Six battery packs of 7.5 kg ride in a drone in two groups of three. One of these pieces stands at each side of both groups, keeps the packs in place and anchors their straps.

Datum: centre of the body, top of the floor.
- Packs fill x = ±177 and y = 45 to 265 on both sides, and stand 152 mm high. They need cooling air.
- The deck lies 60 mm up. Its openings end at x = 181.9 and run from y = 41 to 269. The strip of deck between them must stay whole.
- A frame member stands at x = 205.
- Two M6 screws come down through the floor at x = 194, y = ±28.
- Straps are 25 mm wide and 1.2 mm thick, at y = ±100 and ±210.
- Loads: 440 N sideways at 1 g, and 55 N at each strap end if the packs pull upward at 1 g.
- 80 a year.

A tall plate with many openings and one foot is a laser-cut, folded piece. I use 1.5 mm 5052-H32, which folds at a 2 mm inside radius without cracking.

The upright stands 3 mm from the packs and 0.4 mm from the deck's edge. The deck therefore props it 60 mm up when the packs lean on it. Its 24 mm foot points away from the packs, stops 1 mm short of the frame member and takes the two M6 screws.

In the middle, over a width of 96 mm, the wall dips to 56 mm and passes under the deck's strip. Elsewhere it is 99 mm high, with ears up to 110 mm at the straps. Each ear has a 30 × 4 mm slot, wide enough for the strap to loop back on itself.

Twenty-two upright slots of 8 × 24 mm let air reach the packs, and eight 30 mm holes save mass lower down.

The model, in build123d:

```python
"""Battery wall, as it stands on the +x side. The origin is on top of the floor at x = 180, y = 0, in the face toward the packs."""

from build123d import *

LOW = (Align.CENTER, Align.CENTER, Align.MIN)
CUT = Mode.SUBTRACT
SIDES = (1, -1)
CORNERS = [(1, 1), (-1, 1), (-1, -1), (1, -1)]
CLEAR = {3: 3.4, 4: 4.5, 5: 5.5, 6: 6.6}  # clearance holes, ISO 273 medium
WEB_HOLE = 30
WEB_PITCH = 50
POST_X, POST_Y = 194, 28
POST_AT = [(POST_X * sx, POST_Y * sy) for sx, sy in CORNERS]
PACK = (118, 220, 150)
PACK_IN = 45
WALL_X = 180
WALL_T = 1.5
WALL_R = 2
WALL_H = 110
WALL_DIP = 56
WALL_FLANGE = 24
WALL_L = 524
WALL_VENT, WALL_VENT_Z, WALL_VENT_PITCH, WALL_VENTS, WALL_HOLE_Z, WALL_TOP, WALL_EAR = (8, 24), 78, 17, 12, 32, 99, 46
STRAP_Y = (100, 210)
STRAP_SLOT_Z = 99
STRAP_SLOT = (30, 4)
PACK_Y = PACK_IN + PACK[1] / 2


def bore(points, d, z0, z1):
    """Upright round holes from z0 to z1, in the part that is being built."""
    with Locations(*[(x, y, z0) for x, y in points]):
        Cylinder(d / 2, z1 - z0, align=LOW, mode=CUT)


def wall_web():
    """The upright face of a battery wall: along the wall, and up from the floor."""
    with BuildSketch() as face:
        Rectangle(WALL_L, WALL_TOP, align=(Align.CENTER, Align.MIN))
        with Locations(*[(y * s, 0) for y in STRAP_Y for s in SIDES]):
            Rectangle(WALL_EAR, WALL_H, align=(Align.CENTER, Align.MIN))
        with Locations((0, WALL_DIP)):
            Rectangle(2 * PACK_IN + 6, WALL_H, align=(Align.CENTER, Align.MIN), mode=CUT)
        fillet(face.vertices().filter_by(lambda v: v.Y > 1), 4)
        with Locations(*[(PACK_Y * s, WALL_VENT_Z) for s in SIDES]):
            with GridLocations(WALL_VENT_PITCH, 0, WALL_VENTS - 1, 1):
                SlotOverall(WALL_VENT[1], WALL_VENT[0], rotation=90, mode=CUT)
        with Locations(*[(PACK_Y * s, WALL_HOLE_Z) for s in SIDES]):
            with GridLocations(WEB_PITCH, 0, 4, 1):
                Circle(WEB_HOLE / 2, mode=CUT)
        with Locations(*[(y * s, STRAP_SLOT_Z) for y in STRAP_Y for s in SIDES]):
            SlotOverall(*STRAP_SLOT, mode=CUT)
    return face.sketch


face = wall_web()
with BuildPart() as wall:
    with BuildSketch(Plane.XZ) as section:
        Polygon((0, 0), (WALL_FLANGE, 0), (WALL_FLANGE, WALL_T), (WALL_T, WALL_T), (WALL_T, WALL_H), (0, WALL_H), align=None)
        fillet(section.vertices().sort_by_distance((WALL_T, WALL_T, 0))[0], WALL_R)
        fillet(section.vertices().sort_by_distance((0, 0, 0))[0], WALL_R + WALL_T)
    extrude(amount=WALL_L / 2, both=True)
    extrude(Plane.YZ * face, amount=WALL_FLANGE, both=True, mode=Mode.INTERSECT)
    bore([(x - WALL_X, y) for x, y in POST_AT if x > 0], CLEAR[6], 0, WALL_T)

result = wall.part
```
